The robot's equipment tray is lowered by hand into the chassis, where it rests on two ledges. Feet guide it into place and stop it from sliding.

- Four feet hang from the 2 mm tray floor and enter 15 mm holes in the 3 mm ledges.
- A fifth stands on one ledge and enters a 16 mm hole in the tray floor, so that the tray cannot go in the wrong way round. The same part should serve.
- At each foot's seat there is a 5.5 mm hole on its axis.
- The tray must find its holes when it is 3 mm out of line.
- Side load: 140 N, possibly all on one foot. The ledges carry the weight.
- Nothing may reach more than 18 mm below a ledge's underside.
- The place is wet. Yearly need: 750.

A foot has to be narrow at its tip to find the hole and wide at its root to locate the tray. I turn it from acetal bar, which slides on the ledge without scoring it and does not corrode.

The root is 14 mm across, with 0.5 mm of play all round in a 15 mm hole. Below a 0.5 mm chamfer it stays cylindrical to 5 mm, so it bears on 2.5 mm of the ledge. Then it tapers over 9 mm to 8 mm, and the tip enters from (15 - 8) / 2 = 3.5 mm aside.

An M5 thread runs right through. A screw can therefore hold the foot from above the tray or from below the ledge, and one part does both jobs. The foot ends 11 mm below the ledge.

A side load of 140 N on 14 × 2.5 mm presses with 4 MPa, which acetal bears easily.

The part in build123d (millimetres):

```python
"""Tray foot."""

from build123d import *

FLAT, UPRIGHT = Location(), Location(Plane.XZ)
LEAD_IN = 0.5
FOOT_OUT, FOOT_IN = [(14, 5), (14, 9, 8)], [(5, 14)]


def outline(points, face=FLAT):
    """A sketch through (u, v) or (u, v, corner radius)."""
    with BuildSketch(Plane(face)) as sketch:
        Polygon(*[p[:2] for p in points], align=None)
        for u, v, radius in (p for p in points if len(p) == 3):
            fillet(sketch.vertices().sort_by_distance((u, v, 0))[0], radius)
    return sketch.sketch


def length(steps):
    return sum(step[1] for step in steps)


def contour(steps, inside=False, edge=LEAD_IN):
    """(radius, z) along steps of (diameter, length), with a lead-in on each edge that stands out; a third size is what the step tapers to."""
    points, z, way = [], 0, 1 if inside else -1
    for k, (d, run, *taper) in enumerate(steps):
        if taper:
            points.append((taper[0] / 2, z := z + run))
            continue
        first, last = (edge and (not 0 <= n < len(steps) or way * (steps[n][0] - d) > 2.2 * edge) for n in (k - 1, k + 1))
        points += [(d / 2 + way * edge, z), (d / 2, z + edge)] if first else [(d / 2, z)]
        z += run
        points += [(d / 2, z - edge), (d / 2 + way * edge, z)] if last else [(d / 2, z)]
    return points


def turned(outside, inside=None, start=0, edge=LEAD_IN):
    """A round piece along z."""
    bore = contour(inside, True, edge) if inside else [(0, 0), (0, length(outside))]
    revolve(outline([(r, z + start) for r, z in contour(outside, edge=edge) + bore[::-1]], UPRIGHT), Axis.Z)


with BuildPart() as foot:
    turned(FOOT_OUT, FOOT_IN)

result = foot.part
```
